In a three-axis camera mount the roll motor turns a fork, and the camera tilts between the fork's arms. Design the fork. Datum: where the roll and tilt axes cross; x right along the tilt axis, y forward along the roll axis.
- Roll motor: its face is at y −56, looking forward.
- Tilt motor: its base stands on a face at x −58 and reaches inward.
- Both motors are 42 mm across, with four M3 screws on a 20 mm circle at 45°, and leads through a rubber bush that needs an 8 mm hole.
- On the right a bearing, 7 mm across and 3 mm wide, lies between x 59 and 62.
- The camera's carrier ends at x 57 and, with the camera, sweeps 47 mm behind the tilt axis.
- The fork rolls 40° each way. An M3 stop screw, fixed to the mount 23.5 mm above the roll axis, reaches forward to y −51.5 and has to meet the fork a little past 40°.
- Load: about 0.5 kg, and 0.2 N m from either motor. Outdoors; 150 a year.

All three seats can lie on one strip bent into a U, which keeps the fork to a single piece. It is laser-cut from 3 mm sheet and bent twice. 5052-H32 takes the 4 mm inside radius without cracking, which a hard 6061-T6 sheet would not do reliably.

The thickness of 3 mm equals the bearing's width, so the bearing is held over its full length. Its seat is 7.03 mm, for retaining compound, because pressing would load the small balls. A laser holds a hole only to about 0.1 mm, so the seat is cut at 6.8 mm and reamed to size after bending.

The back lies between y −56 and −53, 6 mm clear of the sweeping camera. The right arm's inner face at x 59 clears the carrier by 2 mm. The strip is 32 mm wide, which holds the 20 mm screw circle with metal to spare, and its ends are rounded about the tilt axis. The width also sets the roll stop: the back's upper edge, 16 mm from the roll axis, meets the stop screw at arccos((16 + 1.5) / 23.5) = 42°. Each motor seat has an 8 mm eye and four 3.4 mm holes.

The part in FreeCAD (millimetres):

```python
"""Roll yoke."""

import math
import FreeCAD as App
import Part
from FreeCAD import Vector

CLEAR = {3: 3.4, 4: 4.5, 5: 5.5}  # clearance holes
G_MOTOR_H = 24
G_MOTOR_PCD = 20
G_SHEET, G_BEND, G_WIDTH, G_EYE = 3, 4, 32, 8
PAN_BACK = 80
YOKE_LEFT = -58
YOKE_RIGHT = 59
IDLER_BEARING = 7
IDLER_SEAT = IDLER_BEARING + 0.03  # for retaining compound
YOKE_BACK = PAN_BACK - G_MOTOR_H - G_SHEET


def sin(degrees):
    return math.sin(math.radians(degrees))


def cos(degrees):
    return math.cos(math.radians(degrees))


def polar(r, degrees):
    return r * cos(degrees), r * sin(degrees)


def bolt_square(pcd):
    return [polar(pcd / 2, a) for a in range(45, 360, 90)]


def upright_edges(shape, y):
    """The edges along z at a given y."""
    return [e for e in shape.Edges
            if abs(e.CenterOfMass.z) < 1e-6 and abs(e.CenterOfMass.y - y) < 1e-6]


def round_end(x):
    """The half disc that ends an arm, its sheet starting at x."""
    r = G_WIDTH / 2
    low, top, high = Vector(x, 0, -r), Vector(x, r, 0), Vector(x, 0, r)
    outline = Part.Wire([Part.Arc(low, top, high).toShape(), Part.makeLine(high, low)])
    return Part.Face(outline).extrude(Vector(G_SHEET, 0, 0))


def bent_strip(left, right, back):
    """A strip bent square at two corners, given by its inner faces; both ends are round about y = 0."""
    points = [
        (left - G_SHEET, 0), (left - G_SHEET, back - G_SHEET),
        (right + G_SHEET, back - G_SHEET), (right + G_SHEET, 0),
        (right, 0), (right, back), (left, back), (left, 0),
    ]
    corners = [Vector(x, y, -G_WIDTH / 2) for x, y in points]
    outline = Part.makePolygon(corners + corners[:1])
    strip = Part.Face(outline).extrude(Vector(0, 0, G_WIDTH))
    strip = strip.makeFillet(G_BEND + G_SHEET, upright_edges(strip, back - G_SHEET))
    strip = strip.makeFillet(G_BEND, upright_edges(strip, back))
    return strip.multiFuse([round_end(left - G_SHEET), round_end(right)]).removeSplitter()


def motor_face(point, way):
    """The holes for a motor in a strip, at a point of its middle line."""
    place = App.Placement(point, App.Rotation(Vector(0, 0, 1), way))
    holes = [(0, 0, G_EYE)] + [(x, y, CLEAR[3]) for x, y in bolt_square(G_MOTOR_PCD)]
    return [Part.makeCylinder(d / 2, 2 * G_SHEET, place.multVec(Vector(x, y, -G_SHEET)), way)
            for x, y, d in holes]


HALF = G_SHEET / 2

yoke = bent_strip(YOKE_LEFT, YOKE_RIGHT, -YOKE_BACK)
holes = motor_face(Vector(YOKE_LEFT - HALF, 0, 0), Vector(1, 0, 0))
holes += motor_face(Vector(0, -YOKE_BACK - HALF, 0), Vector(0, 1, 0))
holes.append(Part.makeCylinder(IDLER_SEAT / 2, G_SHEET, Vector(YOKE_RIGHT, 0, 0), Vector(1, 0, 0)))
yoke = yoke.cut(holes)

result = yoke
Part.show(result)
```
